- Last stop of a robot's elbow at the lower end of its travel, for the day when somebody drives it there at full speed.
- It stands on a flat, round seat in an aluminium casting, 20 mm across, with an M3 thread 7.5 mm deep in the middle. The seat is the floor of a recess of the same width, 6 to 8 mm deep.
- At the end of normal travel the moving link is about 16.5 mm above the seat. It must not touch in normal work.
- A crash brings about 19 J. The link should stop within 5 mm of first contact, with no more than 8 kN on the casting, and must never meet metal.
- Oil mist; visible from outside. Changed after a crash with a hex key.
- 600 a year, and spares.

Nineteen joules in 5 mm is a mean force of 3.8 kN, far too stiff a job for soft rubber of this size. I use hard polyurethane, Shore 70 D, turned from rod; a mould isn't worth it for such a plain cylinder.

At 14 mm long it leaves about 2.5 mm of air at the end of normal travel. The diameter is 16 mm. Squeezed from 14 to 9 mm at constant volume, a solid one would swell to 16 × √(14/9) = 20 mm, which just fills the seat. That is a mean, though. The screw's hole takes a little off it, but ends that grip don't spread, so the middle could reach about 21 mm and press on the recess's wall late in the stroke. That would raise the force, so the test below needs a recess like the real one.

One M3 cap screw holds it. The head rests on a 6 mm floor inside a 6 mm counterbore, so its top is 9 mm up and the link still has 5 mm to go before it could touch steel. That is the whole stroke allowed, with nothing to spare, so the stroke is to be tested along with the peak force, estimated at 7.5 kN.

The model, in FreeCAD:

```python
"""Short bumper."""

import FreeCAD as App
import Part
from FreeCAD import Vector

CLEARANCE = {3: 3.4}
BUMPER = 16
SHORT_BUMPER = 14
BUMPER_FLOOR = 6


def revolved(*profile):
    """A solid of revolution about z through points (diameter, z)."""
    points = [Vector(d / 2, 0, z) for d, z in profile]
    face = Part.Face(Part.makePolygon(points + points[:1]))
    return face.revolve(Vector(0, 0, 0), Vector(0, 0, 1), 360)


def bumper_profile(length):
    """At a length of 14 the face comes level with the screw's head after a stroke of 5 mm."""
    return [(CLEARANCE[3], 0), (BUMPER, 0), (BUMPER, length - 1), (BUMPER - 2, length), (COUNTERBORE, length), (COUNTERBORE, BUMPER_FLOOR), (CLEARANCE[3], BUMPER_FLOOR)]


COUNTERBORE = 6

result = revolved(*bumper_profile(SHORT_BUMPER))
Part.show(result)
```
